On each rotor of a drone, this part lies on top of the carbon propeller and spreads the pressure of the screws that hold it to the motor. The propeller's hub is 38 mm across and 12 mm thick, with a 10 mm centre bore and four holes on a 23 mm circle; M3 x 20 button-head screws, with heads 5.7 mm across, pass through into threads 6 mm deep that begin at the hub's underside. Thrust pulls the propeller up with 80 N and the motor turns it with up to 3 N m, outdoors and in salt; 720 a year.

Small screw heads would dig into carbon, so one flat disc goes under all four. It is 32 mm across: the heads reach a radius of 14.4 mm and bear fully, and the disc stays inside the 38 mm hub.

The screws set the thickness. A 20 mm screw less 12 mm of hub and 3 mm of plate leaves 5 mm of thread, 1 mm short of the bottom. With a 2 mm plate the tips could touch bottom before they clamp.

The load itself is small. Thrust puts 20 N on each screw, and 3 N m on an 11.5 mm radius another 65 N sideways. Holes of 3.4 mm leave 2.8 mm to the rim.

A disc with five holes needs no machining, so it is laser-cut from 6061 sheet. Tumbling takes off the burr that would mark the propeller, and anodising keeps off salt. The symmetrical shape adds no imbalance.

The model, in build123d:

```python
"""Clamp plate."""

import math
from build123d import *

M3_CLEAR = 3.4
PROP_PCD = 23
PROP_BORE = 10
CLAMP_D, CLAMP_T = 32, 3
BOTTOM = (Align.CENTER, Align.CENTER, Align.MIN)


def sin(degrees):
    return math.sin(math.radians(degrees))


def cos(degrees):
    return math.cos(math.radians(degrees))


def ring(radius, count, start=0):
    return [(radius * cos(start + 360 * k / count), radius * sin(start + 360 * k / count)) for k in range(count)]


with BuildPart() as plate:
    Cylinder(CLAMP_D / 2, CLAMP_T, align=BOTTOM)
    Hole(PROP_BORE / 2)
    with Locations(*ring(PROP_PCD / 2, 4, 45)):
        Hole(M3_CLEAR / 2)

result = plate.part
```
